Two links of a desktop arm need a frame that holds a neighbouring joint's servo and leaves it room to fold back. Datum: the joint axis, at the middle of the servo's width.

- Servo horn on one side: face at 20.5 mm, four M2 threads 8 mm from the axis, in a cross.
- Bearing bush on the other side: 7.8 mm in diameter, between a washer at 20.3 mm and a flange at 24.2 mm.
- The link's own bracket has its face 52 mm from the axis, with M2 nuts at ±8 by ±8 mm.
- The servo and its bracket, 38.2 mm wide, sweep a radius of 43 mm. Folded 141°, side plates pass 13.7 mm from the link's centre line.
- Load with the arm held out: 0.46 N m about the axis, through the horn side only, plus 3.6 N across it. Worst load: the servo has no torque limit, and stalls at 1.38 N m if the hand, 240 mm from the axis, is blocked.
- Pupils add parts with M2 screws on an 8 mm grid.
- 1,000 a year, indoors.

With the arm held out, the load at the bracket has grown to 0.46 + 3.6 × 0.052 = 0.65 N m, and any give shows at the hand. At stall the blocked hand adds (1.38 - 0.46) / 0.24 = 3.8 N across the axis, which makes 7.4 N, and the bracket sees 1.38 + 7.4 × 0.052 = 1.8 N m. That settles on glass-filled nylon, moulded as a U.

The web is 4 mm thick, so its inner face lies 48 mm from the axis and clears the 43 mm sweep by nearly 5 mm. At stall the horn-side cheek twists the web. Counting only the 10 mm of full thickness between the outer slots, the shear is 1800 / (0.258 × 10 × 4²) = 44 MPa, a fifth under the 55 MPa or so that damp glass-filled nylon bears. The cheeks widen from a 22 mm round end to 26 mm at the web, where the bending is greatest, and still clear the folded side plates by over 1 mm. Draft narrows the opening from 41 mm near the joint to about 40.2 mm at the web, which still passes the 38.2 mm bracket.

Four web screws hold the bracket, with their heads in hexagonal pockets. Further pockets on the 8 mm grid, covered by the bracket here, are for pupils who rebuild the arm, and each also takes a nut. A gusset fills each inner corner, and the mouth flares to guide the servo in.

The model, in build123d:

```python
"""Long frame."""

import functools
import math
from build123d import *

PITCH = 8
DRAFT = 0.6
SLOPE = math.tan(math.radians(DRAFT))
M2 = 2
M2_HOLE = 2.2
M2_BORE = 4.4
M2_HEAD_H = 1.6
NUT_POCKET = 4.15
SEAT = 2  # plastic under a screw's head or a nut
WINDOW = 8  # width of the cable window across each cheek, and the depth of its cut
CROSS = [(PITCH, 0), (0, PITCH), (-PITCH, 0), (0, -PITCH)]
SQUARE = [(PITCH, PITCH), (-PITCH, PITCH), (-PITCH, -PITCH), (PITCH, -PITCH)]
FORK_IN, FORK_OUT, FORK_R, FORK_WEB, FORK_EDGE, FORK_BORE = 20.5, 24, 11, 4, 0.6, 8
FORK_BEVEL_X, FORK_BEVEL_Y, FORK_GUSSET, FORK_BLEND, WEB_ROW = 6.5, 5.5, 3, 3, 14
FORK_LEAD_X, FORK_LEAD_Y = 2.5, 0.9
LONG_REACH = 52
LONG_HALF = 13
LONG_WAIST = 44


def mirrored(points):
    """A closed outline from its half above the X axis."""
    return [*points, *[(x, -y) for x, y in reversed(points)]]


def tangent(point, side):
    """Where a line from the point touches the round end of a cheek."""
    turn = math.atan2(point[1], point[0]) + side * math.acos(FORK_R / math.hypot(*point))
    return FORK_R * math.cos(turn), FORK_R * math.sin(turn)


def cheek_outline(upper, lower):
    """upper and lower are the cheek's edges from the round end to the web."""
    with BuildSketch(Plane.XZ) as cheek:
        with BuildLine():
            ends = tangent(upper[0], 1), tangent(lower[0], -1)
            Polyline(ends[0], *upper, *reversed(lower), ends[1])
            ThreePointArc(ends[1], (-FORK_R, 0), ends[0])
        make_face()
    return cheek.sketch


def fork_blank(reach, outline):
    """A U frame without its holes."""
    inner, lead = reach - FORK_WEB, FORK_LEAD_X - FORK_R
    root, mouth = [FORK_IN - (x - PITCH) * SLOPE for x in (inner - FORK_GUSSET, lead)]
    with BuildPart() as fork:
        extrude(outline, FORK_OUT, both=True)
        cheeks = [e for f in fork.faces().filter_by(Plane.XZ) for e in f.edges() if e.center().X < reach]
        fillet(cheeks, FORK_EDGE)
        with BuildSketch() as section:  # the mouth flares, to lead the servo in
            Polygon(*mirrored([(inner, root - FORK_GUSSET), (inner - FORK_GUSSET, root), (lead, mouth), (lead - 2 * FORK_LEAD_X, mouth + 2 * FORK_LEAD_Y)]), align=None)
            fillet(section.vertices().filter_by(lambda v: v.X > 0), FORK_BLEND)
            for side in (1, -1):
                corner = [(reach - FORK_BEVEL_X, side * FORK_OUT), (reach, side * (FORK_OUT - FORK_BEVEL_Y)), (reach, side * FORK_OUT)]
                Polygon(*corner[::side], align=None)
        extrude(amount=reach + FORK_R, both=True, mode=Mode.SUBTRACT)
    return fork.part


@functools.cache
def long_blank():
    edge = [(LONG_WAIST, LONG_HALF - (LONG_REACH - LONG_WAIST) * SLOPE), (LONG_REACH, LONG_HALF)]
    return fork_blank(LONG_REACH, cheek_outline(edge, [(x, -z) for x, z in edge]))


blank = long_blank()
reach = LONG_REACH
middle = 0
marks = [(x, z) for x in (2 * PITCH, 4 * PITCH) for z in (PITCH, -PITCH)]
pockets = (*CROSS, *SQUARE)
outer_row = True

outer = [(x, y) for x in (PITCH, -PITCH) for y in (WEB_ROW, -WEB_ROW) if outer_row]
with BuildPart() as fork:
    add(blank)
    for side in (1, -1):
        cheek = Plane((0, side * FORK_OUT, 0), (1, 0, 0), (0, side, 0))
        with Locations(cheek):
            with Locations(*CROSS):
                CounterBoreHole(M2_HOLE / 2, M2_BORE / 2, M2_HEAD_H, FORK_WEB)
            with Locations(*[(x, -side * z) for x, z in marks]):
                Hole(M2 / 2, FORK_WEB)
        with BuildSketch(cheek):
            Circle(FORK_BORE / 2 + 0.05)
        extrude(amount=-FORK_WEB, taper=DRAFT, mode=Mode.SUBTRACT)
        with BuildSketch(cheek):
            with Locations((reach - FORK_BEVEL_X + 1.5, -side * middle)):
                Rectangle(FORK_BEVEL_X - 1.5, WINDOW)
        extrude(amount=-WINDOW, taper=1, mode=Mode.SUBTRACT)
    web = Plane((reach - FORK_WEB, 0, middle), (0, 0, 1), (-1, 0, 0))
    with BuildSketch(web):
        with Locations(*pockets):
            RegularPolygon(NUT_POCKET / 2, 6, major_radius=False)
        for hole in outer:
            with Locations(hole):
                RectangleRounded(6, 3, 0.6)
    extrude(amount=SEAT - FORK_WEB, taper=1, mode=Mode.SUBTRACT)
    with BuildSketch(web):
        Circle(FORK_BORE / 2)
    extrude(amount=-FORK_WEB, taper=1, mode=Mode.SUBTRACT)
    with Locations(web):
        with Locations(*pockets, *outer):
            Hole(M2_HOLE / 2, FORK_WEB)

result = fork.part
```
